One contact joins an AA cell's plus button to a slide switch in a toy, carrying 0.45 A with the motor stalled; 100,000 a year. Its seat is a partition across the case, and with the cell's axis and the partition's face as datum, the case floor is 7.15 mm from the axis, the slot is 10.2 mm wide and 1 mm deep, and its lips, 7.4 mm apart, stand up to 2.1 mm above the face. The button is 5.1 mm across and 1.2 mm long. An opening 3.2 mm wide leads through the partition to the switch's pin, 0.5 x 1.2 mm, which points at the case floor 4.3 mm behind the face and ends 4.95 mm from the axis; a window in the floor beneath it, 10.6 x 5.6 mm, lets the soldering iron in. A cell put in backwards must make no contact.

The plate needs some height to meet the button, but not too much. A dimple 1.1 mm high on 0.4 mm brass reaches 1.5 mm above the partition. The button passes between the lips and touches it. The flat end of a reversed cell rests on the lips at 2.1 mm, and no current flows.

The plate is 10 mm wide and stands on the case floor, so the slot locates it without a fastener. A tail 2.6 mm wide is cut free from its lower edge and bent back through the opening, with relief slots beside it so the bend doesn't tear the plate. A 1.4 mm hole in the tail takes the pin, whose diagonal is 1.3 mm, and 0.5 mm of pin stands through for the solder.

Stamping from strip pierces, forms and bends it in one tool. Nickel plating keeps the contact face from tarnishing.

CAD program (build123d, mm):

```python
"""Plus contact. Its tail is bent back through the partition, and takes the switch's middle pin in a hole."""

from build123d import *

PLAY = 0.1
PLATE_T = 2
CASE_WALL = 1.3
CASE_FLOOR = PLATE_T + CASE_WALL
CELL_D = 14.3
CELL_BACK = CASE_FLOOR + CELL_D / 2
PARTITION_Z = 63
PARTITION_T = 1.2
CONTACT_W = 10
CONTACT_T = 0.4
CONTACT_HEAD = 4.5
DIMPLE_D = 2.2
DIMPLE_H = 1.1
TAG_W = 2.6
TAG_HOLE_D = 1.2
PLUS_Z = PARTITION_Z + PARTITION_T
SWITCH_Z = 59.9
SWITCH_BACK = 15
SWITCH_BODY = (10.6, 5.7, 5)
SWITCH_PIN_L = 4.5
CONTACT_SIDE = [(CONTACT_W / 2 - 0.8, -CELL_D / 2), (CONTACT_W / 2, 0.8 - CELL_D / 2), (CONTACT_W / 2, CONTACT_HEAD)]
CONTACT_CORNER_R = 0.4
TAIL_R = 0.4
TAIL_L = 5.6
RELIEF_W = 0.8
TAIL_HOLE_D, PIN_THROUGH = 1.4, 0.5  # the switch's middle pin stands through the tail
SWITCH_PIN_TIP = SWITCH_BACK - SWITCH_BODY[2] - SWITCH_PIN_L
TAIL_Y = SWITCH_PIN_TIP + PIN_THROUGH + CONTACT_T - CELL_BACK + TAIL_R  # where the tail's bend begins
RELIEF_Y = TAIL_Y + 0.4
BASE = (Align.CENTER, Align.CENTER, Align.MIN)


def symmetric(half):
    """The closed outline of which the right half is given."""
    return [*half, *[(-x, y) for x, y in reversed(half) if x]]


def contact_plate(outline, dimple_h, tag_hole=None):
    """A contact in the flat, with the dimple that meets the cell's button."""
    with BuildSketch(mode=Mode.PRIVATE) as blank:
        Polygon(*outline, align=None)
        fillet([v for v in blank.vertices() if abs(v.X) > TAG_W / 2 + RELIEF_W + PLAY or v.Y > 0], CONTACT_CORNER_R)
        if tag_hole:
            with Locations(tag_hole):
                Circle(TAG_HOLE_D / 2, mode=Mode.SUBTRACT)
    extrude(blank.sketch, CONTACT_T, dir=(0, 0, 1))
    for z, mode in ((CONTACT_T, Mode.ADD), (0, Mode.SUBTRACT)):
        with Locations((0, 0, z)):
            Cone(DIMPLE_D / 2 + dimple_h, DIMPLE_D / 2, dimple_h, align=BASE, mode=mode)


edge = TAG_W / 2 + RELIEF_W
with BuildPart() as contact:
    contact_plate(symmetric([(TAG_W / 2, TAIL_Y), (TAG_W / 2, RELIEF_Y), (edge, RELIEF_Y), (edge, -CELL_D / 2), *CONTACT_SIDE]), DIMPLE_H)
    with BuildSketch(Plane.YZ):
        with Locations((TAIL_Y, -TAIL_R)):
            Circle(TAIL_R + CONTACT_T)
            Circle(TAIL_R, mode=Mode.SUBTRACT)
            Rectangle(2, 2, align=(Align.MAX, Align.MIN), mode=Mode.INTERSECT)
        with Locations((TAIL_Y - TAIL_R, -TAIL_R)):
            Rectangle(CONTACT_T, TAIL_L, align=Align.MAX)
    extrude(amount=TAG_W / 2, both=True)
    with Locations((0, TAIL_Y - TAIL_R, SWITCH_Z - PLUS_Z)):
        Cylinder(TAIL_HOLE_D / 2, 2 * CONTACT_T, rotation=(90, 0, 0), mode=Mode.SUBTRACT)

result = contact.part
```
